- Upper half of a quadcopter's tail. It belongs to the slide-out battery pack and must lock the pack in and free it by thumb.
- Datum: centre line at the tail joint, on the plane between the body's upper and lower halves.
- Outside: continues the given body skin 7.2 mm rearwards. Ahead of the joint the body leaves an opening, 6.5 mm long, about 18 mm wide at the joint and 9 mm near its tip.
- Catch: a downward rib in the body, 6 mm wide, front face 12.3 mm ahead, lower edge 4.8 mm up.
- Below: foam up to 1.8 mm, from 6 to 16 mm ahead; a stop wall up to 2.8 mm, from 4.5 to 5.6 mm ahead.
- The battery tray's 1 mm wall ends at the datum plane and carries the cover.
- The pack weighs 17 g and locks by being pushed in.
- 30,000 a year.

Skin, thumb button and latch can be one moulding, because the opening ahead of the joint lets a tongue bend. I use ABS, which matches the body, is springy enough for a small stroke and cements to the tray. The wall is 1.25 mm.

The tongue fills the opening with 0.2 mm of gap. Under its tip a riser carries a hook 3.6 mm wide and 1.2 mm thick that reaches forwards past the catch. Its barb overlaps the catch by 0.75 mm, with 0.3 mm of play behind it. A 35° ramp lets it snap in when the pack is pushed home. The hook's underside is at 3.4 mm, 0.6 mm above the stop and 1.6 mm above the foam.

A dish up to 0.3 mm deep and three low ribs show the thumb where to press and pull. Four lugs reach 1.7 mm down inside the tray with about 0.1 mm of play, so the cemented edge takes the pull first; should it shear, they still hold the cover fore and aft. The thumb force is to be tested.

The model, in build123d:

```python
"""Tail cover. The brief's datum lies at (28.1, 0, 18) here; ahead is -X and up is +Z."""

import math
from bisect import bisect
from functools import cache
from itertools import accumulate
from build123d import *

ROTOR = 39.5                                     # rotor axes from both centre lines
ARM_REACH = ROTOR * math.sqrt(2)
SEAM = 18                                        # height of the seam between the shells
WALL = 1
DRAFT = 0.75
SHUT_OFF = 3                                     # lean of a window's edge where the mould's halves shut on each other
NEAR = 0.05
NOSE_PLAN = [(-35.3, 0, -33.3, 0), (-35.3, 4, -33.3, 3), (-35.3, 7.3, -33.2, 5.4), (-35.1, 9.1, -32.9, 6.5), (-34, 10.6, -32.1, 7.3), (-31.2, 12.1, -29.8, 8.2), (-27.6, 13.1, -26, 9.3)]
NOTCH_PLAN = [(25.1, 13.9, 22.4, 11.3), (23.9, 16, 20.5, 15.4), (24.5, 18.4, 21.7, 19.4)]
WAIST_PLAN = [(17.9, 24.3, 19.9, 22.2), (14.2, 21, 15.6, 18.2), (10.4, 18.4, 11, 14.7), (6, 16.7, 5.9, 12.6)]
WAIST = (0, 16.2, 0, 12)
TAIL_PLAN = [(28, 12.8, 26.5, 9.3), (31.5, 11.8, 30, 8.5), (33.7, 10.1, 31.8, 7.3), (34.8, 7.2, 32.7, 5.3), (35.2, 3.6, 33, 2.7), (35.3, 0, 33.1, 0)]
ARM_PLAN = [(-21, 4.35, 1.6), (-16, 4.4, 1.6), (-11.5, 4.75, 2), (-7.5, 5.5, 2.9), (-4.3, 6.6, 4.1), (-1.8, 7.4, 5)]   # along the arm; half widths at seam and crown
POD_R = 7.7
POD_CROWN_R = 5.4
BACK = dict(keel=[(-52, 21), (-36, 22.8), (-28, 24), (-16, 24.9), (0, 25.3), (16, 24.9), (28, 24), (36, 22.9), (52, 21)],
            arms=[(0, 21.4), (14, 21.4), (22, 21.6), (30, 22.1), (40, 22.4), (52, 22.4)],
            share=[(0, 1), (5, 0.96), (9, 0.83), (12, 0.6), (15, 0.29), (18, 0.1), (22, 0.01), (26, 0), (32, 0), (52, 0)],
            shoulder=[(0, 0), (0.03, 0.2), (0.1, 0.41), (0.24, 0.62), (0.45, 0.8), (0.71, 0.94), (1, 1.04)])
BELLY = dict(keel=[(-52, 9), (-36, 5.6), (-28, 4.1), (-20, 3.4), (-12, 3.3), (0, 3.3), (14, 3.3), (28, 3.3), (36, 3.5), (52, 4.4)],
             arms=[(0, 14.2), (26, 14.2), (52, 14.2)],
             share=[(0, 1), (4, 1), (8, 0.99), (11, 0.92), (14, 0.64), (17, 0.33), (20.5, 0.11), (25, 0.01), (32, 0), (52, 0)],
             shoulder=[(0, 0), (0.04, 0.25), (0.09, 0.49), (0.18, 0.71), (0.36, 0.89), (0.65, 0.98), (1, 1.03)])
SPINE = [(-31.5, 5, -0.4), (-27, 6.8, 0.1), (-20, 8.2, 0.3), (-10, 9.3, 0.35), (0, 9.7, 0.35), (10, 9.2, 0.35), (20, 7.8, 0.3), (24, 7, 0.1), (27.5, 6.2, -0.4)]   # x, half width, rise
TAIL_X, TONGUE = 28.1, [(21.8, 0), (23, 4.3), (28.1, 8.9)]                          # the seam, and the tongue's tip, flank and root
DISH = [(24.5, 4.6, -0.5), (26.5, 5.8, 0.1), (28.5, 6.6, 0.28), (30.8, 6.3, 0.3), (32.2, 5.3, 0.12), (33.3, 3.8, -0.5)]   # x, half width, depth
GRIP_RIBS, GRIP_L, GRIP_W, GRIP_H = (22.9, 24.2, 25.5), 4.4, 0.7, 0.3
COVER_WALL, LUG_Z, LUG_Y, LUG_X, CHEEK_LUG = 1.25, 16.3, 4.5, (32.8, 33.95), (9.4, 11)   # the cover's lugs in the tray
HOOK_X, HOOK_HEEL, HOOK_W, HOOK_T, HOOK_Z = 13.4, 23.1, 4, 1.2, 21.4
BARB_X = 15.5
BARB_H = 0.95
SUB, KEEP = Mode.SUBTRACT, Mode.INTERSECT


def rib(x0, x1, width, root, tip, mode=Mode.ADD, draft=DRAFT):
    """A drafted block along Z, of these sizes at its tip."""
    grow = 2 * abs(tip - root) * math.tan(math.radians(draft))
    ends = [Wire.make_rect(abs(x1 - x0) + more, width + more, Plane(((x0 + x1) / 2, 0, z))) for more, z in ((grow, root), (0, tip))]
    add(Solid.make_loft(ends, ruled=True), mode=mode)


def both_sides(half):
    return half + [(x, -y) for x, y in half[::-1]]


def curve(rows):
    """The natural cubic spline through rows (u, value), as a function of u."""
    us, vs = zip(*rows)
    steps = [b - a for a, b in zip(us, us[1:])]
    slopes = [(b - a) / h for a, b, h in zip(vs, vs[1:], steps)]
    bends = [0.0] * len(us)
    for _ in range(30):
        for k in range(1, len(us) - 1):
            bends[k] = (6 * (slopes[k] - slopes[k - 1]) - steps[k - 1] * bends[k - 1] - steps[k] * bends[k + 1]) / (2 * (steps[k - 1] + steps[k]))

    def value(u):
        k = min(max(bisect(us, u) - 1, 0), len(steps) - 1)
        a, b = u - us[k], us[k + 1] - u
        return vs[k] + slopes[k] * a - a * b * ((steps[k] + b) * bends[k] + (steps[k] + a) * bends[k + 1]) / (6 * steps[k])
    return value


def arm(angle, x=0, y=0, z=0):
    """A place in an arm's own frame."""
    return Rot(0, 0, angle) * Pos(ARM_REACH + x, y, z)


@cache
def crown(side):
    """Height of the back (side 1) or of the belly (side -1) over x, y."""
    table = BACK if side > 0 else BELLY
    across = lambda rows: curve([(-y, v) for y, v in rows[:0:-1]] + rows)
    keel, limbs, share = curve(table["keel"]), across(table["arms"]), across(table["share"])
    return lambda x, y: limbs(y) + (keel(x) - limbs(y)) * share(y)


def under_crown(side, x, y, depth):
    """The point that lies `depth` inside the crown, square to it."""
    z, e = crown(side), 0.01
    normal = Vector((z(x - e, y) - z(x + e, y)) / (2 * e), (z(x, y - e) - z(x, y + e)) / (2 * e), 1).normalized()
    return Vector(x, y, z(x, y)) - normal * side * depth


@cache
def plan():
    """Seam line and crown line all round, as four splines of one parameter, and the stations on them."""
    def row(x, y, xc, yc):
        a, b = arm(45, x, y).position, arm(45, xc, yc).position
        return a.X, a.Y, b.X, b.Y
    flank = lambda way: [row(x, way * seam, x, way * top) for x, seam, top in ARM_PLAN]
    pod = [row(*(r * f(math.radians(a)) for r in (POD_R, POD_CROWN_R) for f in (math.cos, math.sin))) for a in range(-81, 82, 27)]
    rear = NOTCH_PLAN + flank(-1) + pod + flank(1)[::-1] + WAIST_PLAN
    half = NOSE_PLAN + [(-x, y, -xc, yc) for x, y, xc, yc in rear] + [WAIST] + rear[::-1] + TAIL_PLAN
    rows = half + [(x, -y, xc, -yc) for x, y, xc, yc in half[-2:0:-1]]
    laps = rows * 3
    us = [0, *accumulate((math.dist(a[:2], b[:2]) + math.dist(a[2:], b[2:])) / 2 for a, b in zip(laps, laps[1:]))]
    return [curve(list(zip(us, column))) for column in zip(*laps)], us[len(rows):2 * len(rows) + 1]


def arch(points, foot, stations):
    """A spline through the points, closed by three lines at the height `foot`."""
    feet = [Vector(p.X, p.Y, foot) for p in (points[-1], points[0])]
    return Wire([Edge.make_spline(points, parameters=list(stations)), *Wire.make_polygon([points[-1], *feet, points[0]], close=False).edges()])


@cache
def skin(side, depth=0):
    """Fuselage, arms and pods above (side 1) or below (side -1) the seam: a lofted shoulder under a lofted crown.
    With depth, the room that lies so far inside."""
    lines, knots = plan()
    shoulder = (BACK if side > 0 else BELLY)["shoulder"]
    inward, rise = (curve(list(enumerate(column))) for column in zip(*shoulder))

    def outer(u, v):
        x, y, xc, yc = (line(u) for line in lines)
        x, y = x + (xc - x) * inward(v), y + (yc - y) * inward(v)
        return Vector(x, y, SEAM + (crown(side)(x, y) - SEAM) * rise(v))

    def point(u, v, e=0.01):
        normal = (outer(u, v + e) - outer(u, v - e)).cross(outer(u + e, v) - outer(u - e, v)).normalized()
        inside = outer(u, v) - normal * side * depth
        return inside if v else Vector(inside.X, inside.Y, SEAM)

    ring = lambda points: Wire([Edge.make_spline(points, periodic=True, parameters=knots)])
    nets = [[point(u, v) for u in knots[:-1]] for v in range(len(shoulder))]
    rings, lid = [ring(net) for net in nets], ring([Vector(p.X, p.Y, SEAM + side * 17) for p in nets[-1]])
    bands = [rings[:3], rings[2:]] if depth and side < 0 else [rings]    # inside the belly: side wall, then bilge
    flanks = Solid(Shell([*(face for band in bands for face in Shell.make_loft(band).faces()), *Shell.make_loft([rings[-1], lid], ruled=True).faces(), Face(lid), Face(rings[0])])).fix()
    ys = [k * 2.5 for k in range(-20, 21)]
    sections = [arch([Vector(x, p.Y, p.Z) for p in (under_crown(side, x, y, depth) for y in ys)], SEAM - side * 8, ys) for x in range(-50, 51, 5)]
    return (flanks & Solid.make_loft(sections)).solid()


def hollow(outer, room):
    """The wall between a body and the room inside it; both stand on the seam."""
    on_seam = lambda face: face.geom_type == GeomType.PLANE and all(abs(v.Z - SEAM) < 0.001 for v in face.vertices())
    rim = Compound(outer.faces().filter_by(on_seam)).cut(*room.faces().filter_by(on_seam))
    return Solid(Shell([*(face for body in (outer, room) for face in body.faces() if not on_seam(face)), *rim.faces()])).fix()


def swell(rows, way):
    """A low panel that follows the back and stands out of it (way 1) or is sunk into it (way -1); rows: x, half width, rise."""
    half, rise = (curve([(r[0], r[k]) for r in rows]) for k in (1, 2))
    across = [(-1.15, 0.7), (-1, 0.3), (-0.85, 0.07), (-0.6, 0), (-0.3, 0), (0, 0), (0.3, 0), (0.6, 0), (0.85, 0.07), (1, 0.3), (1.15, 0.7)]
    xs = [rows[0][0] + (rows[-1][0] - rows[0][0]) * k / 12 for k in range(13)]
    line = lambda x: [Vector(x, f * half(x), crown(1)(x, f * half(x)) + way * (rise(x) - fall)) for f, fall in across]
    return Solid.make_loft([arch(line(x), SEAM + 5 - way * 4, [f for f, _ in across]) for x in xs])


@cache
def back_skin():
    with BuildPart() as back:
        add(skin(1))
        add(swell(SPINE, 1))
    return back.part


@cache
def tail_zone(gap):
    """All that belongs to the battery pack above the seam, seen from the top, and `gap` more."""
    tip, flank, root = TONGUE
    with BuildPart() as zone:
        with BuildSketch(Plane.XY.offset(SEAM - 6)):
            with BuildLine():
                ThreePointArc(flank, tip, (flank[0], -flank[1]))
                Polyline(*both_sides([flank, root, (TAIL_X, 17), (45, 17)]))
            make_face()
            if gap:
                offset(amount=gap, kind=Kind.INTERSECTION)
        extrude(amount=16)
    return zone.part


@cache
def tail_outside():
    with BuildPart() as outside:
        add(back_skin())
        add(swell(DISH, -1), mode=SUB)
    return outside.part


def tail_lugs(reach):
    """Four ribs that lock the cover in the tray, fore and aft; they run `reach` on into its wall."""
    root, tip = (26, SEAM) if reach else (SEAM, LUG_Z)
    more = NEAR * reach
    with BuildPart() as lugs:
        with GridLocations(0, 2 * LUG_Y, 1, 2):
            rib(LUG_X[0] - more, LUG_X[1] + reach, WALL + 2 * more, root, tip)
        with GridLocations(0, sum(CHEEK_LUG) + reach, 1, 2):
            rib(TAIL_X + WALL + 3 * NEAR - more, TAIL_X + 2 * WALL + 3 * NEAR + more, CHEEK_LUG[1] - CHEEK_LUG[0] + reach + 2 * more, root, tip)
    return lugs.part


@cache
def tail_room():
    with BuildPart() as room:
        add(skin(1, COVER_WALL))
        add(tail_lugs(1), mode=SUB)
        rib(TONGUE[0][0] - 1, HOOK_HEEL, HOOK_W, 26, HOOK_Z, SUB, SHUT_OFF)   # the hook's riser
    return room.part


@cache
def tail_fittings():
    with BuildPart() as fittings:
        add(tail_lugs(0))
        for x in GRIP_RIBS:
            rise = curve([(r[0], r[2]) for r in SPINE])(x)
            with Locations(Pos(x, 0, crown(1)(x, 0) + rise + GRIP_H - GRIP_W / 2 - 0.08) * Rot(90, 0, 0)):
                Cylinder(GRIP_W / 2, GRIP_L)
        top = HOOK_Z + HOOK_T
        with BuildSketch(Plane.XZ):                                      # the hook, with a lead-in of 35 degrees
            Polygon((HOOK_X, HOOK_Z), (HOOK_HEEL, HOOK_Z), (HOOK_HEEL, top), (BARB_X, top), (BARB_X, top + BARB_H),
                    (BARB_X - 0.2, top + BARB_H), (HOOK_X, top - 0.4), align=None)
        extrude(amount=HOOK_W / 2 - 0.2, both=True)
    return fittings.part


@cache
def make_tail_cover():
    with BuildPart() as cover:
        add(hollow(tail_outside(), tail_room()))
        add(tail_zone(0), mode=KEEP)
        add(tail_fittings())
    return cover.part


result = make_tail_cover()
```
